Design the part that carries a pool pump's motor, leads its shaft through the wall of a dry housing and cools it. Heights are from the motor's face; the shaft points down.

- Motor: centring boss 13 × 4.5 mm, two M3 threads 25 mm apart and 4 mm deep, shaft 3.175 mm, about 5 W of heat.
- Two lip seals, 10 mm outside and 4 mm high each, must run true to the shaft.
- The housing has a round ledge, 34.4 to 38.2 mm across, at −4.5 mm, and an 18.0 mm bore from −7.5 to −15.5 mm. Next comes the pump's roof, with an 18.1 mm hole down to −17.5 mm; pump water lies beyond.
- A plate with a 36.4 mm hole presses down on this part; its underside is at −2.5 mm.
- A clip on the shaft turns at −22.9 mm.
- From −4.5 mm down, two ribs of the housing, 6.1 mm apart, flank the 5.6 mm head of each motor screw and keep this part from turning.
- Water is chlorinated, up to 35 °C, 2 m deep. The motor should stay below 60 °C.
- 30,000 a year.

Heat decides the material. The neck is 17 mm long with 172 mm² of metal round the seals. In aluminium, 5 W needs 5 × 0.017 / (167 × 0.000172) = 3 K along it; glass-filled plastic would need over 1,000 K. The neck ends at −21.5 mm, so it dips into the pump's water and stays 1.4 mm off the clip. With the joints and the water film I expect about 20 K in all, to be tested.

Turning suits a round part whose bores must agree. The motor's 13.1 mm seat and the seals' 9.9 mm press seat are cut from the same side, so the shaft runs true in the lips.

The neck is 17.8 mm across. A 15.6 mm groove leaves a 1.5 mm O-ring 1.2 mm in the bore, a squeeze of 20 %. A rim of 41 mm, 2 mm thick, sits between ledge and plate, so no screw pierces the wet wall. Hard anodising, sealed afterwards, slows the chlorine's attack. The metal can still pit where the film is scratched or thin at an edge, so a long soak in pool water is also to be tested.

The model, in CadQuery:

```python
"""Motor flange. The motor's face lies at z = 182.5 (MOTOR_Z), and the shaft points toward -z."""

import cadquery as cq

WALL = 2.5
CLEAR_D = 3.4
SEAL_D = 10
SEAL_Z = 169.5
SHAFT_WAY_D = 5
SINK_D = 41
SINK_PILOT_D = 36
SINK_NECK_D = 17.8
SINK_Z = 178
SINK_END_Z = 161
SINK_CHAMFER = 0.5
NECK_GROOVE_D = 15.6
NECK_GROOVE_W = 2.1
NECK_RING_Z = 170.5
MOTOR_Z = 182.5
MOTOR_BOSS_D = 13
MOTOR_BOSS_H = 4.5
MOTOR_SCREW_X = 12.5

out, pilot_r, neck, groove, c = SINK_D / 2, SINK_PILOT_D / 2, SINK_NECK_D / 2, NECK_GROOVE_D / 2, SINK_CHAMFER
step, low, high = MOTOR_Z - WALL, NECK_RING_Z - NECK_GROOVE_W / 2, NECK_RING_Z + NECK_GROOVE_W / 2
boss, boss_z, seat = MOTOR_BOSS_D / 2 + 0.05, MOTOR_Z - MOTOR_BOSS_H - 0.3, SEAL_D / 2 - 0.05

flange = (
    cq.Workplane("XZ")
    .polyline([
        (SHAFT_WAY_D / 2, SINK_END_Z), (neck - c, SINK_END_Z), (neck, SINK_END_Z + 3 * c), (neck, low), (groove, low), (groove, high), (neck, high), (neck, SINK_Z),
        (out, SINK_Z), (out, step), (pilot_r, step), (pilot_r, MOTOR_Z - c), (pilot_r - c, MOTOR_Z), (boss + c, MOTOR_Z), (boss, MOTOR_Z - c), (boss, boss_z),
        (seat + c, boss_z), (seat, boss_z - 2 * c), (seat, SEAL_Z), (SHAFT_WAY_D / 2, SEAL_Z),
    ])
    .close()
    .revolve(360, (0, 0, 0), (0, 1, 0))
)
screw_holes = (
    cq.Workplane("XY", origin=(0, 0, SINK_Z))
    .pushPoints([(-MOTOR_SCREW_X, 0), (MOTOR_SCREW_X, 0)])
    .circle(CLEAR_D / 2)
    .extrude(MOTOR_Z - SINK_Z)
)

result = flange.cut(screw_holes)
```
